Each 24 V terminal of a relay socket accepts two parallel wires, and this part joins both to a circuit board, carrying 20 mA. The datum lies midway between the two wire mouths, on the level of their axes; the wires are 3.75 mm to either side. Each wire needs a floor 1.05 mm below its axis and a stop 17.5 mm along. Each has a clamp spring that presses with up to 13 N and hooks 3.4 mm above the axis, 16 mm along. The board stands parallel to the wires, with faces 0.6 and 1.4 mm to one side of the datum, a lower edge 7.05 mm above it and a 1.5 mm hole at 14.65 along, 9.5 above. A 0.8 mm bridge strip, running across both wires, enters a 1.0 mm slit that ends 19.0 along and 4.1 below, rising inward at 30° to the wires. Side covers stand 6.2 mm from the datum. The need is 600,000 a year.

The current is tiny, so clamping force and solder fit set the shape. Tinned brass C260, 0.8 mm thick, is stiff enough for two springs: 13 N acting 3.9 mm from the bend gives about 90 MPa on each 5.3 mm half.

The strip runs across both wires as one C, 12.1 mm wide at its roof. The floor takes the contacts, the back stops both wires and the roof holds both spring feet. One piece therefore joins the two entries without a link. Below it, two leaves 2.3 mm wide reach into the bridge slit.

Only the half on the board's side continues upward. Its edge stops 0.15 mm short of the board, and a tail 1.0 x 0.8 mm goes through the hole. The tail's diagonal is 1.28 mm, so it enters the 1.5 mm hole with room for solder. It ends 1.2 mm beyond the board's far face, with its corners cut back to find the hole.

CAD program (OpenSCAD, mm):

```openscad
// Input conductor. Serves both clamps of a terminal; the half on the board's side, -Z, runs on to the board.
// The origin lies 0.4 above the brief's datum; X runs along the wires, Y up.

$fn = 96;

HALF = 7;  // half the socket's width
WEB = 0.6;  // the tail's end, past the socket's middle
ROW = 3.75;
STRIP_T = 0.8;
STRIP_R = 0.8;
STRIP_OUT = 6.05;
FACE_Y = -1.85;
WIRE_STOP = 17.9;
ROOF_Y = 3.4;
HEEL_X = 15.85;
CAGE = [[17.5, -4.5], [16.45, -5.55], [10.5, -5.55], [10.5, FACE_Y], [WIRE_STOP, FACE_Y], [WIRE_STOP, ROOF_Y]];  // bridge leaf, contact face, wire stop
LEAF_ZONE = [9, -7, 19, -3.9];
LEAF_IN = 1.7;
LEAF_OUT = 4;  // 3 from the socket's side face
CAGE_ZONE = [9, -7, 19, 1.3];
CAGE_OUT = 5.3;  // 1.7 from the socket's side face
INPUT_RISE = 45;
INPUT_WIDE = 5.5;
INPUT_TAIL = 9.1;
TAIL_W = 1;
TAIL_TIP = 0.25;
COIL_W = 4.4;

// The corner at which the strip leaves its roof, to run on at this angle plus 45° to the wires.
function heel(heading) =
    [HEEL_X - (STRIP_R + STRIP_T / 2) * tan((135 - heading) / 2), ROOF_Y];

INPUT_X = heel(INPUT_RISE)[0];
INPUT_PATH = concat(CAGE, [heel(INPUT_RISE), [INPUT_X, INPUT_TAIL + TAIL_W / 2]]);

function unit(v) = v / norm(v);
function left(v) = [-v[1], v[0]];

// The rounded corner b between a and c, shifted to the left of the path.
function bend(a, b, c, radius, shift) =
    let (
        u = unit(b - a),
        v = unit(c - b),
        turn = sign(cross(u, v)),
        angle = acos(u * v),
        centre = b - u * radius * tan(angle / 2) + turn * radius * left(u),
        start = atan2(u[1], u[0]),
        steps = ceil($fn * angle / 360)
    )
    [for (i = [0 : steps])
        let (h = start + turn * angle * i / steps)
        centre - turn * (radius - turn * shift) * [-sin(h), cos(h)]];

// One edge of a bent strip.
function edge_line(path, radius, shift) =
    let (n = len(path))
    concat(
        [path[0] + shift * left(unit(path[1] - path[0]))],
        [for (i = [1 : n - 2])
            each bend(path[i - 1], path[i], path[i + 1], radius, shift)],
        [path[n - 1] + shift * left(unit(path[n - 1] - path[n - 2]))]
    );

// The section of a bent strip along its middle line.
module band(path, width, radius = STRIP_R + STRIP_T / 2) {
    one = edge_line(path, radius, width / 2);
    other = edge_line(path, radius, -width / 2);
    polygon(concat(one, [for (i = [len(other) - 1 : -1 : 0]) other[i]]));
}

// A block over a zone [x0, y0, x1, y1] of the side view.
module prism(zone, z0, z1) {
    translate([zone[0], zone[1], z0])
        cube([zone[2] - zone[0], zone[3] - zone[1], z1 - z0]);
}

// A bar that is set back at its clamps and bridge leaves.
module conductor(path) {
    difference() {
        linear_extrude(2 * STRIP_OUT, center = true)
            band(path, STRIP_T);
        for (side = [0, 1])
            mirror([0, 0, side]) {
                prism(CAGE_ZONE, CAGE_OUT, HALF);
                prism(LEAF_ZONE, LEAF_OUT, HALF);
            }
        prism(LEAF_ZONE, -LEAF_IN, LEAF_IN);
    }
}

// A solder tail with a pointed end, along its sketch's Y.
module tail(root, end) {
    edge = TAIL_W / 2;
    polygon([
        [-edge, root], [edge, root],
        [edge, end - TAIL_TIP], [edge - TAIL_TIP, end],
        [TAIL_TIP - edge, end], [-edge, end - TAIL_TIP]
    ]);
}

union() {
    difference() {
        conductor(INPUT_PATH);
        prism([INPUT_X - STRIP_T, INPUT_WIDE, INPUT_X + STRIP_T, 2 * INPUT_TAIL], COIL_W / 2 - ROW, HALF);
    }
    translate([INPUT_X, INPUT_TAIL, 0])
        rotate([90, 0, 90])
            linear_extrude(STRIP_T, center = true)
                tail(-ROW, WEB);
}
```
